The part turns the drive of a lying motor into that of an upright drone rotor. Datum: the crossing of the rotor's and motor's axes, z up, mm.

- Motor pinion above: 11 teeth, module 0.3, 20° pressure angle, profile shift 0.3, tips 4.08 across, toothed from 5.5 to 8.0 from the rotor's axis.
- Reduction near 4.1 to 1; rotor torque 3.5 mN·m, 5 at peak, at up to 7,300 rpm.
- Rotor shaft: steel, 2.0 across, knurled from z -4 to 2.
- Bearings: lower bush face at z -5.5, thrust washer face at z 4.2, both 5 across. The gear must hand the rotor's 0.5 N lift to the washer.
- Tooth force pushes the gear down and away from the pinion.
- A screw boss limits the radius to 7.8.
- 200,000 a year, running dry.

Eleven pinion teeth at 4.1 to 1 ask for 45. They stand on a ring between radii 6.45 and 7.35 mm. At each radius the tooth is the rack that rolls with the pinion there, so the flanks change along its length. Only moulding makes that cheaply; acetal runs dry.

The real risk is the rim bending down until teeth skip. Each of the five spokes therefore has a rib beneath it, 1.3 mm deep where it leaves the hub and tapering to nothing at the rim. Teeth engage 0.585 mm deep, with 0.1 mm of backlash. At the inner end I lower the tips to clear the pinion's flanks.

The hub, 4.2 mm across, runs from just above the lower bush to the washer. It sets the end play at 0.15 mm and carries the lift itself, with no extra spacer. Its bore is 1.94 mm and presses onto the knurl.

CAD program (FreeCAD, mm):

```python
"""Crown gear. A face gear: at each radius its teeth are the rack that rolls on the pinion there. z = 0 is the pinion's axis."""

import math
import FreeCAD as App
import Part
from FreeCAD import Vector

WALL = 1.0
DRAFT = 0.6
POD_BOTTOM = 30.5
MOTOR_Z = 39
MODULE, PINION_TEETH, GEAR_TEETH, SHIFT, BACKLASH, PRESSURE = 0.3, 11, 45, 0.3, 0.1, 20
CROWN_IN, CROWN_OUT, GEAR_WEB_Z, GEAR_HUB, SPOKES = 6.45, 7.35, 35.9, 4.2, 5
SPOKE_W, SPOKE_RIB, TIP_CLEARANCE, END_PLAY = 1.4, 1.5, 0.3 * MODULE, 0.15
RATIO = GEAR_TEETH / PINION_TEETH
SHAFT_D = 2
BUSH_L = 2
LOW_BUSH_Z, TOP_BUSH_Z = POD_BOTTOM + WALL, 43.5
WASHER = (2.2, 5, 0.3)  # ISO 7089 M2
GEAR_Z = (LOW_BUSH_Z + BUSH_L + END_PLAY, TOP_BUSH_Z - WASHER[2])
Z_AXIS = Vector(0, 0, 1)


def tan(degrees):
    return math.tan(math.radians(degrees))


def post(d, z0, z1, draft=DRAFT):
    """A round boss or cored hole, d across at z0 and narrower at z1."""
    high = abs(z1 - z0)
    tip = d / 2 - high * tan(draft)
    return Part.makeCone(d / 2, tip, high, Vector(0, 0, z0), Vector(0, 0, 1 if z1 > z0 else -1))


def bore(d, z0, z1):
    return Part.makeCylinder(d / 2, z1 - z0, Vector(0, 0, z0))


def lead_in(d, z, way, size=0.3):
    """The chamfer at the mouth of a bore that runs from z the given way."""
    return post(d + 2 * size, z, z + way * size * 1.5, 45)


def polar_copies(shape, count):
    return [shape.rotated(Vector(0, 0, 0), Z_AXIS, i * 360 / count) for i in range(count)]


PINION_R = MODULE * PINION_TEETH / 2
PINION_TIP, PINION_ROOT = PINION_R + MODULE * (1 + SHIFT), PINION_R - MODULE * (1.25 - SHIFT)
PINION_BASE = PINION_R * math.cos(math.radians(PRESSURE))


def tooth_angle(r):
    """Half of a pinion tooth at that radius, in radians."""
    involute = lambda a: math.tan(a) - a
    return (math.pi / 2 + 2 * SHIFT * tan(PRESSURE)) / PINION_TEETH + involute(math.radians(PRESSURE)) - involute(math.acos(min(PINION_BASE / r, 1)))


root, web = -PINION_TIP - MODULE / 2, GEAR_WEB_Z - MOTOR_Z

sections = []
for r in (CROWN_IN, (CROWN_IN + CROWN_OUT) / 2, CROWN_OUT):
    rolling = r / RATIO
    tip = -max(PINION_ROOT + TIP_CLEARANCE, PINION_BASE ** 2 / rolling)  # lower at the inner end, to clear the pinion's flanks
    slope = math.tan(math.acos(PINION_BASE / rolling))
    half = lambda z: math.pi * r / GEAR_TEETH - rolling * tooth_angle(rolling) - BACKLASH / 2 - (z + rolling) * slope
    low = root - 0.05
    sections.append(Part.makePolygon([
        Vector(r, -half(low), low),
        Vector(r, half(low), low),
        Vector(r, half(tip), tip),
        Vector(r, -half(tip), tip),
        Vector(r, -half(low), low),
    ]))
tooth = Part.makeLoft(sections, True, True)

# under a spoke: it holds the rim up against the pinion
rib = Part.Face(Part.makePolygon([
    Vector(SHAFT_D / 2 + 0.5, -SPOKE_W / 2, web),
    Vector(SHAFT_D / 2 + 0.5, -SPOKE_W / 2, web - SPOKE_RIB),
    Vector(CROWN_OUT, -SPOKE_W / 2, web),
    Vector(SHAFT_D / 2 + 0.5, -SPOKE_W / 2, web),
])).extrude(Vector(0, SPOKE_W, 0))

rim = Part.makeCylinder(CROWN_OUT + 0.15, root - web, Vector(0, 0, web))
rim = rim.cut(Part.makeCylinder(CROWN_IN - 0.4, root - web, Vector(0, 0, web)))
spoke = Part.makeBox(CROWN_IN - 1, SPOKE_W, 0.85, Vector(1, -SPOKE_W / 2, web))
hub = [post(GEAR_HUB, web, z - MOTOR_Z) for z in GEAR_Z]

part = rim.multiFuse(
    polar_copies(spoke, SPOKES) + polar_copies(rib, SPOKES) + polar_copies(tooth, GEAR_TEETH) + hub
).removeSplitter()
part = part.cut(bore(SHAFT_D - 0.06, GEAR_Z[0] - MOTOR_Z, GEAR_Z[1] - MOTOR_Z))
part = part.cut(lead_in(SHAFT_D - 0.06, GEAR_Z[1] - MOTOR_Z, -1))

result = part
Part.show(result)
```
